Inside the plastic L-shaped rod that carries a car's sun visor, something must take the bending and leave a way for two lamp wires of 1.4 mm diameter. Measured from the crossing of the legs' axes, the plastic ends at 114 mm on the long leg and 44 mm on the short one, and its middle line turns with a 10 mm radius. Apart from its tapered ends it is at least 8 mm across; it needs 1 mm of cover where it is thinnest, and it must close over both ends. A size 5 E-clip (DIN 6799, 5 mm groove diameter, 0.7 mm thick) grips this part on the short leg, with its outer face at 38.2 mm; the plastic cap beyond the clip needs a hold too. A push on the visor's tip puts 10.4 N m into the bend, and a tug pulls 200 N along the short leg against the clip. We need 150,000 a year.

Cover and wires settle the section: 8 mm less two walls of plastic leaves 6 mm outside, and a 4 mm bore passes both wires. That 6 x 1 mm tube has a section modulus of 17 mm³, so the bend sees 10,400 / 17 = 610 MPa, or about 760 MPa on its inner side with the curvature's share. Soft tube would yield. It is 42CrMo4, bent while annealed, then quenched and tempered to a yield of about 850 MPa, deburred and zinc plated.

The 10 mm bend radius is 1.7 diameters, which soft tube takes. The ends stop at 111 and 41 mm, 3 mm inside the plastic.

The clip's groove is 0.75 mm wide and cut to 5 mm diameter. It leaves a 0.5 mm wall of 7.1 mm², which a 200 N tug loads to 28 MPa. A second, equal groove starts at 39.5 mm and keys the plastic cap. Both are cut before hardening.

CAD program (CadQuery, mm):

```python
"""Rod tube."""

import cadquery as cq

ROD_L = 114
ELBOW_R = 10
TUBE_D, TUBE_WALL = 6, 1
LIP_L = 3
TIP_Z = 44
COIL_L = 10
COIL_Z = 26.5
SHIM_T = 1
SHIM_Z = COIL_Z + COIL_L
GROOVE_D = 5
GROOVE_W = 0.75
CLIP_T = 0.7
CLIP_Z = SHIM_Z + SHIM_T
GROOVE_Z, KEY_Z = CLIP_Z + CLIP_T - GROOVE_W, 39.5  # the clip bears on its groove's upper flank; a second groove keys the nylon cap


def elbow(d, u, z):
    """A round bar on the rod's middle line, from u on the long leg to z on the short one."""
    path = (
        cq.Workplane("XZ")
        .moveTo(u, 0)
        .lineTo(ELBOW_R, 0)
        .tangentArcPoint((0, ELBOW_R), relative=False)
        .lineTo(0, z)
    )
    return cq.Workplane("YZ", origin=(u, 0, 0)).circle(d / 2).sweep(path)


def tube_outside():
    """The grooved tube without its bore."""
    grooves = (
        cq.Workplane("XZ")
        .pushPoints([(GROOVE_D / 2, z) for z in (GROOVE_Z, KEY_Z)])
        .rect(TUBE_WALL, GROOVE_W, centered=False)
        .revolve(360, (0, 0, 0), (0, 1, 0))
    )
    return elbow(TUBE_D, ROD_L - LIP_L, TIP_Z - LIP_L).cut(grooves)


tube = tube_outside().cut(elbow(TUBE_D - 2 * TUBE_WALL, ROD_L - LIP_L, TIP_Z - LIP_L))

result = tube
```
